Please design the pressure tube of an underwater robot, two a year. It keeps the electronics dry at 100 m, in fresh and salt water.

All lengths run from the front end face. The end caps seat on faces 536 apart. Each cap's plug is 115.2 across for its first 9 mm and 113.5 from 10 to 28.5 mm. It carries two O-rings, 114.8 across in their grooves before the bore squeezes them, between 13.5 and 25.6 mm from the end. Three M3 screws enter each cap radially, 5 mm from the end, at 90, 215 and 325 degrees (90 is the top). Clamp bands and printed covers fit a 120 outside diameter. The bands locate by keys, 14 long, 8 wide and 1.3 high, at the bottom, centred 155 and 354 from the datum. A rack with 112 discs slides through.

Outside pressure is 1.0 MPa. I start from drawn 6061-T6 tube, 120 x 3.5. As a long tube it buckles at 2E/(1−ν²) × (t/D)³ = 4.2 MPa, with D the mean diameter, and its 113 bore passes the rack.

Both ends are bored on the lathe. The seal bore is 113.6, which squeezes the rings. The first 10 mm open to 115.4, so the rings pass the screw holes without touching them, and a 2.5 mm cone then leads them in. The countersunk holes lie in that mouth, on the wet side of the seals, and can't leak inward.

The key pockets are milled 14.4 x 8.4 and 1.5 deep. That leaves 2 mm of wall, at a mean of 1.0 × 60 / 2 = 30 MPa. Its middle lies 0.75 mm inside that of the full wall, which adds up to 60 × 0.75 × 6 / 2² = 68 MPa of bending. The sum, 98 MPa, is well below the 240 MPa at which 6061-T6 yields. Anodising covers all of it, bores included, and the outside is painted.

The model, in FreeCAD:

```python
"""Hull tube.

z runs aft from the front end face, and +y is up. TUBE_X, DRIVE_BAND_X and STERN_BAND_X count from the robot's nose tip, 152 ahead of that face.
"""

import FreeCAD as App
import Part
from FreeCAD import Vector

CLEAR = {3: 3.4, 4: 4.5, 5: 5.5, 6: 6.6}  # clearance holes, ISO 273 medium
SINK_D = 7  # countersink for ISO 10642 M3
EDGE = 0.4  # broken edges and lead-ins
HULL_R = 60
TUBE_X, TUBE_L = 152, 536
TUBE_BORE = 113  # drawn tube 120 x 3.5
MOUTH_D, MOUTH_L = 115.4, 10  # the O-rings pass the screw holes here without touching
SEAL_BORE, SEAL_L, SEAL_LEAD = 113.6, 30, 2.5
CAP_SCREW_Z, CAP_SCREW_ANGLES = 5, (90, 215, 325)  # uneven, so that cap and rack go in one way only
DRIVE_BAND_X, DRIVE_BAND_W = 292, 30
STERN_BAND_X, STERN_BAND_W = 478, 56
BAND_XS = (DRIVE_BAND_X + DRIVE_BAND_W / 2, STERN_BAND_X + STERN_BAND_W / 2)  # their middles
BAND_KEY, KEY_POCKET = (14, 8, 1.3), 1.5  # a key in each band's bore drops into a pocket in the tube's belly, and places and clocks the band
PRINT_PLAY = 0.4  # what a milled pocket has over its band's printed key, in length and in width


def radial(radius, z, angles):
    """Places round the z axis, each looking outward."""
    outward = App.Placement(Vector(radius, 0, z), App.Rotation(Vector(0, 1, 0), 90))
    return [App.Placement(Vector(0, 0, 0), App.Rotation(Vector(0, 0, 1), a)) * outward for a in angles]


def turned(points):
    """A turned piece from its (radius, z) outline."""
    outline = [Vector(r, 0, z) for r, z in points]
    section = Part.Face(Part.makePolygon(outline + outline[:1]))
    return section.revolve(Vector(0, 0, 0), Vector(0, 0, 1), 360)


def sunk_m3(depth):
    """A countersunk clearance hole below z = 0."""
    return turned([(0, 0), (SINK_D / 2, 0), (CLEAR[3] / 2, (CLEAR[3] - SINK_D) / 2), (CLEAR[3] / 2, -depth), (0, -depth)])


def slot(length, width, depth):
    """A round-ended pocket below z = 0, along x."""
    x, r = (length - width) / 2, width / 2
    outline = Part.Wire([
        Part.LineSegment(Vector(-x, -r, 0), Vector(x, -r, 0)).toShape(),
        Part.Arc(Vector(x, -r, 0), Vector(x + r, 0, 0), Vector(x, r, 0)).toShape(),
        Part.LineSegment(Vector(x, r, 0), Vector(-x, r, 0)).toShape(),
        Part.Arc(Vector(-x, r, 0), Vector(-x - r, 0, 0), Vector(-x, -r, 0)).toShape(),
    ])
    return Part.Face(outline).extrude(Vector(0, 0, -depth))


TUBE_MOUTH = [(MOUTH_D / 2 + EDGE, 0), (MOUTH_D / 2, EDGE), (MOUTH_D / 2, MOUTH_L), (SEAL_BORE / 2, MOUTH_L + SEAL_LEAD), (SEAL_BORE / 2, SEAL_L), (TUBE_BORE / 2, SEAL_L + 0.5)]
POCKET, POCKET_ZS = [size + PRINT_PLAY for size in BAND_KEY[:2]], [x - TUBE_X for x in BAND_XS]

tube = turned([(HULL_R, 0), *TUBE_MOUTH, *[(r, TUBE_L - z) for r, z in TUBE_MOUTH[::-1]], (HULL_R, TUBE_L)])
for z in (CAP_SCREW_Z, TUBE_L - CAP_SCREW_Z):
    for p in radial(HULL_R, z, CAP_SCREW_ANGLES):
        tube = tube.cut(sunk_m3(4).transformed(p.toMatrix()))
for z in POCKET_ZS:
    for p in radial(HULL_R, z, [270]):
        tube = tube.cut(slot(*POCKET, KEY_POCKET).transformed(p.toMatrix()))

result = tube
Part.show(result)
```
